The granule container rests on load cells and must stay over them without being clamped. One cradle on each side beam should limit its travel to 4 mm and touch it only when it shifts.

Measure x forward from the frame's middle, y from the beam's inner face toward the container, and height from the ground. The container's wall runs along y = 11 from x = −8 to 118. From there it bevels away, in front to (146, 35) and behind to (−29, 50). The beam's face is 61 mm high. Its centre line lies 562 mm above the ground at x = 0 and falls 10° forward.

A full container weighs 30 kg. At 1 g level it pushes with 294 N, shared by the two sides when it moves lengthwise. Granule dust and wash water get in here. Quantity: 40,000 a year, for left and right.

The container's two bevels are the natural stops: a horn in front of each holds it both lengthwise and sideways. The horns' faces run parallel to the bevels, 1.2 mm off, so nothing touches during weighing. From stop to stop the container can travel 3.2 mm lengthwise (1.8 forward and 1.4 back) and 3.7 mm sideways. A gap of 1.6 mm would be too wide: it would allow 4.3 mm and 5.0 mm, up to 1 mm over the limit.

Both horns stand on one strip, 3 mm thick and 177 mm long, which fixes their distance in the mould and not in assembly. The strip is 16 mm high and fits the band where the sloping beam still backs it.

Lengthwise, 147 N on a horn 24 mm tall gives 3.5 N m at its root. A 3 mm web behind the face widens the front root to 34 mm and the rear one to 26 mm.

Glass-filled nylon suits the dust and water, and injection moulding suits the number. The part is symmetrical about its mid-height, so turned over it serves the other beam. Two 4.2 mm tapping screws hold it.

The part in CadQuery (millimetres):

```python
"""Hopper cradle. Lies with y = 0 on a side beam's inner face and z = 0, its mid-height, 546 mm above the ground; its horns keep the hopper over the load cells."""

import math
import cadquery as cq

DRAFT = 1
CLEAR = {3: 3.4, 4: 4.5, 5: 5.5, 6: 6.6}
CRADLE_H = 16
CRADLE_T = 3
CRADLE_SCREWS = (10, 96)
CRADLE_HORNS = [((109.3, 2), (137.3, 26), (145, 2)), ((-4.5, 2), (-17.5, 26), (-32, 2))]  # root, tip, heel: 1.2 off the hopper's bevels


def oblong(x0, x1, y0, y1):
    return [(x0, y0), (x1, y0), (x1, y1), (x0, y1)]


def pad(points, height):
    """Extrudes an outline up from z = 0; draft narrows it toward the end."""
    return cq.Workplane("XY").polyline(points).close().extrude(height, taper=DRAFT)


t = CRADLE_T
cradle = pad(oblong(CRADLE_HORNS[1][2][0], CRADLE_HORNS[0][2][0], 0, t), CRADLE_H / 2)
for root, tip, heel in CRADLE_HORNS:
    back = math.copysign(t + 0.5, heel[0])
    horn = [root, tip, (tip[0] + back, tip[1]), (root[0] + back, root[1])]
    web = [(root[0] + back / 2, root[1]), (tip[0] + back / 2, tip[1] - 1), (heel[0] - back / 2, heel[1])]
    cradle = cradle.union(pad(horn, CRADLE_H / 2 - 1)).union(pad(web, t / 2))
cradle = cradle.mirror("XY", union=True)

screws = (
    cq.Workplane("XZ", origin=(0, -1, 0))
    .pushPoints([(x, 0) for x in CRADLE_SCREWS])
    .circle(CLEAR[4] / 2)
    .extrude(-(t + 2))
)

result = cradle.cut(screws)
```
